Job: carry a quarter-turn drive on a valve's neck and take its reaction, 127 Nm when the valve jams. Datum is the valve's top face, z up the stem.

Below is an ISO 5211 F05 top: 35 mm recess, four 6.6 mm through holes on a 50 mm circle at 45° to the pipe. M6 studs with 12 mm thread ends hang from this part through them.

Above, at z = 36, lies a 5 mm steel gear plate, held by four M6 x 16 screws on 50 mm, in line with and across the pipe. A plastic housing rests at z = 20 around a 64.5 mm opening; a 72 x 3 O-ring must seal under its floor.

The 28 mm output shaft starts at z = 3 and turns 90°. Its bush, 33 mm outside, reaches from the plate down to z = 21.5. A 28 x 3 O-ring must seal the shaft below the bush. It sits outdoors, in rain and jets. 3,000 a year.

Two bolt patterns, a bearing seat and two seals in one piece suit a die casting in aluminium A380, with only the fits machined. It weighs little on top of the neck.

The foot is 91 mm square, wide enough to back the housing around its O-ring. Pockets from below leave a 4.5 mm roof (2.2 mm under the O-ring's groove), diagonal ribs, 4 mm thick at the roof, and bosses at the studs. The O-ring groove is 2.3 mm deep, so the 3 mm cord is squeezed 23%.

A spigot of 34.9 x 2.5 mm centres the part on the valve. Threads for the studs are 13.5 mm deep in 20 mm of height, so they stay blind and cannot leak. At 127 Nm each stud takes 127 / 0.025 / 4 = 1,270 N sideways.

The hub and four screw bosses rise to z = 36 inside the housing's opening. One 33 mm bore takes the bush and, below it, the shaft's O-ring, with its floor at z = 17.5. A tapered core from below keeps the hub's wall even.

CAD program (build123d, mm):

```python
"""Mounting flange."""

from math import cos, radians, sin, tan
from build123d import *

CAST_DRAFT = 1.5
F05_CIRCLE = 50
F05_RECESS = 35
F05_SPIGOT = (34.9, 2.5)
PLAY = 0.05
TAP_DEPTH = 13.5
TAP_DRILL_DEPTH = 16
FLANGE, FLANGE_H, SHAFT_BORE, SEAL_Z, RELIEF = 90, 20, 28.4, 17.5, (31.5, 13)
FLANGE_RING = (72, 3)
PLATE_Z = 36
DRAFT = 1
MAIN_BUSH = (28, 33, 22, 38, 2.5)


def polar(r, angle):
    return r * cos(radians(angle)), r * sin(radians(angle))


F05_HOLES = [polar(F05_CIRCLE / 2, angle) for angle in range(45, 360, 90)]
FLANGE_SCREWS = [polar(F05_CIRCLE / 2, angle) for angle in range(0, 360, 90)]


def revolved(points, axis=Axis.Z):
    with BuildPart() as part:
        with BuildSketch(Plane.XZ):
            Polygon(*points, align=None)
        revolve(axis=axis)
    return part.part


def ring(bore, outside, z0, z1):
    return revolved([(bore / 2, z0), (outside / 2, z0), (outside / 2, z1), (bore / 2, z1)])


def cone(d, z0, z1, draft=DRAFT):
    """A boss or cored hole, d across at z0 and narrowing toward z1."""
    return revolved([(0, z0), (d / 2, z0), (d / 2 - abs(z1 - z0) * tan(radians(draft)), z1), (0, z1)])


def drilled(d, z0, z1):
    """A blind hole from z0 to z1, with the point of a 140 degree drill."""
    point = d / 2 * tan(radians(20))
    return revolved([(0, z0), (d / 2, z0), (d / 2, z1), (0, z1 + (point if z1 > z0 else -point))])


def tapped(z, way):
    return ring(0, 6, z, z + way * TAP_DEPTH) + drilled(5, z, z + way * TAP_DRILL_DEPTH)


def prism(outline, z0, z1, draft=0):
    with BuildPart() as part:
        with BuildSketch(Plane.XY.offset(z0)):
            add(outline)
        extrude(amount=z1 - z0, taper=draft)
    return part.part


def oblong(width, length, radius=0):
    with BuildSketch() as outline:
        Rectangle(width, length)
        if radius:
            fillet(outline.vertices(), radius)
    return outline.sketch


def flange_casting(stock=0):
    under = FLANGE_H - 4.5
    with BuildPart() as casting:
        add(prism(oblong(FLANGE + 1, FLANGE + 1, 9), FLANGE_H, -stock, CAST_DRAFT))
        with BuildPart(mode=Mode.SUBTRACT) as pockets:  # between hub, bosses and ribs
            with BuildSketch(Plane.XY.offset(under)):
                Rectangle(FLANGE - 10, FLANGE - 10)
                Circle(F05_RECESS / 2 + 5.5, mode=Mode.SUBTRACT)
                with Locations(*F05_HOLES):
                    Circle(8.25, mode=Mode.SUBTRACT)
                with PolarLocations(0, 2, 45, 180):
                    Rectangle(130, 7, mode=Mode.SUBTRACT)
                offset(amount=1.5)
            extrude(amount=-under - 1, taper=-2)
            fillet(pockets.edges().group_by(Axis.Z)[-1], 1)
        add(cone(F05_SPIGOT[0] + 2 * stock, 0, -F05_SPIGOT[1] - stock, 3 if stock else 0))  # centres it in the valve's recess
        add(cone(RELIEF[0], -F05_SPIGOT[1] - 1, RELIEF[1], 2), mode=Mode.SUBTRACT)  # keeps the hub's wall even
        add(cone(41, FLANGE_H, PLATE_Z + stock, 2))
        with Locations(*FLANGE_SCREWS):
            add(cone(13.2, FLANGE_H, PLATE_Z + stock, 2))
        add(ring(FLANGE_RING[0] - 1, FLANGE_RING[0] + 7, FLANGE_H - 2.3, FLANGE_H), mode=Mode.SUBTRACT)
    return casting.part


with BuildPart() as flange:
    add(flange_casting())
    with Locations((0, 0, PLATE_Z)):  # the shaft's O-ring lies in the bush seat, under the bush
        CounterBoreHole(SHAFT_BORE / 2, (MAIN_BUSH[1] + PLAY) / 2, PLATE_Z - SEAL_Z)
    with Locations(*F05_HOLES):
        add(tapped(0, 1), mode=Mode.SUBTRACT)
    with Locations(*FLANGE_SCREWS):
        add(tapped(PLATE_Z, -1), mode=Mode.SUBTRACT)

result = flange.part
```
